The right-hand sliding post of a stand's height adjustment. The datum is the tilt pivot's axis near its top.

- Guide: slides in a 22.4 mm square bore with corners of 2.5 mm radius. At full height the pivot is 344 mm above the guide's mouth, and at least 110 mm of post must stay below it.
- Head: a steel plate lies on the right face, held by M8 bolts at the pivot and 67 mm below. Each bolt clamps a 12 mm bush, 21 mm long, put in from the left; the post must not be crushed.
- Height: a pin with a 6 mm nose enters from the left. At the lowest setting it lies 104 mm below the pivot. Travel is 265 mm, in steps of 15 mm or finer.
- Load on the pin: 760 N, or 1,517 N if it acts alone.
- A plastic foot snaps into the lower end with 8 mm pegs, left and right, 16 mm from that end.
- Damp and sawdust; 4,000 a year.

It slides, so paint would wear off: the post is mild steel tube, 22 x 22 x 1.5, sawn, drilled and zinc plated, with open ends that let the plating bath out.

It runs from 15 mm above the pivot to 465 below. At full height 121 mm stays below the guide's mouth.

The left wall has 22 holes at 12.5 mm. They are 8 mm wide for a 6 mm nose, so the pin finds its hole easily. The first lies 105 mm below the pivot, so that its upper edge rests on the pin at the lowest setting. Bearing on the wall is 760/(6 x 1.5) = 84 MPa, and 169 MPa if this pin carries everything.

At each bolt the left wall is opened to 12.3 mm and the right wall only to 8.3. The bush passes the first and lands on the second. It ends 0.5 mm proud, so the bolt squeezes plate, wall and bush, not the hollow tube.

An 8.3 mm cross hole takes the foot's pegs.

The part in OpenSCAD (millimetres):

```openscad
// Right riser.

$fn = 96;

BRACKET_TOP = 530;
BOLT_HOLE = 8.3;  // M8, with room for the coat
BUSH_HOLE = 12.3;
RISER = 22;
RISER_WALL = 1.5;
RISER_R = 2.5;
RISER_L = 480;
RISER_HEAD = 15;
PIVOT_W = 759;
BOLT_PITCH = 67;
LIFT = 115;
FOOT_PEG = 16;
PEG_HOLE = 8.3;
PIN_W = 505;
STEP = 12.5;
STEP_HOLE = 8;
PIN_NOSE_D = 6;
LOBE_H = 12;
RISER_END = RISER_HEAD - RISER_L;
DROP = PIVOT_W - BOLT_PITCH - LOBE_H - BRACKET_TOP;
STEPS = floor((DROP + LIFT) / STEP) + 1;
TOP_STEP = PIN_W + DROP - PIVOT_W - (STEP_HOLE - PIN_NOSE_D) / 2;  // the hole whose upper edge rests on the pin at the lowest height

face = -1;
eps = 0.01;

module rounded_square(size, radius) {
    offset(r = radius)
        offset(delta = -radius)
            square(size, center = true);
}

module square_tube(length, size, wall, radius, start = 0) {
    translate([0, 0, start])
        linear_extrude(length)
            difference() {
                rounded_square(size, radius);
                rounded_square(size - 2 * wall, radius - wall);
            }
}

// A cutter along X, reaching the given distance each way
module cross_hole(d, reach) {
    rotate([0, 90, 0])
        cylinder(d = d, h = 2 * reach, center = true);
}

module bush_holes() {
    for (z = [0, -BOLT_PITCH])
        translate([-RISER / 2, 0, z])
            cross_hole(BUSH_HOLE, RISER_WALL + eps);
}

module bolt_holes() {
    for (z = [0, -BOLT_PITCH])
        translate([0, 0, z])
            cross_hole(BOLT_HOLE, RISER);
}

module peg_hole() {
    translate([0, 0, RISER_END + FOOT_PEG])
        cross_hole(PEG_HOLE, RISER);
}

module step_holes() {
    for (n = [0 : STEPS - 1])
        translate([face * RISER / 2, 0, TOP_STEP - n * STEP])
            cross_hole(STEP_HOLE, RISER_WALL + eps);
}

difference() {
    square_tube(RISER_L, RISER, RISER_WALL, RISER_R, RISER_END);
    bush_holes();
    bolt_holes();
    peg_hole();
    step_holes();
}
```
